A lift finds its home position when something on its moving arm enters the beam of a fixed optical fork. Design that something; we need 300 a year. The arm's side face is 8.7 mm high and has two M2.5 threads 4.2 mm above its lower edge, 11 and 2 mm before the lead screw's axis. The arm ends 15.5 mm behind that axis.

The fork's slot is 5 mm wide, with its middle 0.5 mm outside the side face. It is open from 16.5 mm behind the axis and closed at 23 mm. At home the beam is 18.7 mm above the arm's lower edge, and the underside of a shelf is at 31.2 mm. The arm can go 11 mm above home and 19 mm below. The beam must stay blocked all the way above home.

The only load is its own weight, so the piece can be flat and thin: 1 mm of 5052, laser cut, tumbled and anodised black, which also keeps stray reflections down. Screwed flat on the arm's side, 1 mm puts it in the middle of the slot, with 2 mm of air on each side and no bend needed.

The upper edge of the blade does the switching, so it stands 18.7 mm above the arm's lower edge. At the top of travel the beam has come down to 7.7 mm on the flag. The blade therefore reaches down to 5.7 mm, and the signal stays on with 2 mm to spare. There its upper edge is still 1.5 mm below the shelf.

The blade ends 22 mm behind the axis, 1 mm short of the slot's floor. A strip along the arm takes two 2.9 mm holes, whose play allows a small correction. All corners are rounded to 0.5 mm for gloves.

CAD program (CadQuery, mm):

```python
"""Flag, drawn flat: x runs to the rear, with the lead screw's axis at 97, and y runs up, with the arm's lower edge at 97.3.
The arm is drawn 4 above home, so UP, its way from there to the top, is 7."""

import cadquery as cq

CLEAR = {2.5: 2.9, 3: 3.4, 4: 4.5, 5: 5.5}
UP = 7
ARM_Z = (97.3, 106)
ARM_END = 112.5
FLAG_T, FLAG_SCREWS = 1, [(86, 101.5), (95, 101.5)]
SENSOR_Z = 112
FLAG_LOW = SENSOR_Z - UP - 2  # the flag stays in the beam up to the top of travel, with 2 to spare

flag = (
    cq.Workplane("XY")
    .polyline([
        (82, ARM_Z[0]),
        (ARM_END, ARM_Z[0]),
        (ARM_END, FLAG_LOW),
        (119, FLAG_LOW),
        (119, SENSOR_Z + 4),
        (108.5, SENSOR_Z + 4),
        (108.5, 107),
        (82, 107),
    ])
    .close()
    .extrude(FLAG_T)
    .edges("|Z")
    .fillet(0.5)
    .faces(">Z")
    .workplane(origin=(0, 0, 0))
    .pushPoints(FLAG_SCREWS)
    .hole(CLEAR[2.5])
)

result = flag
```
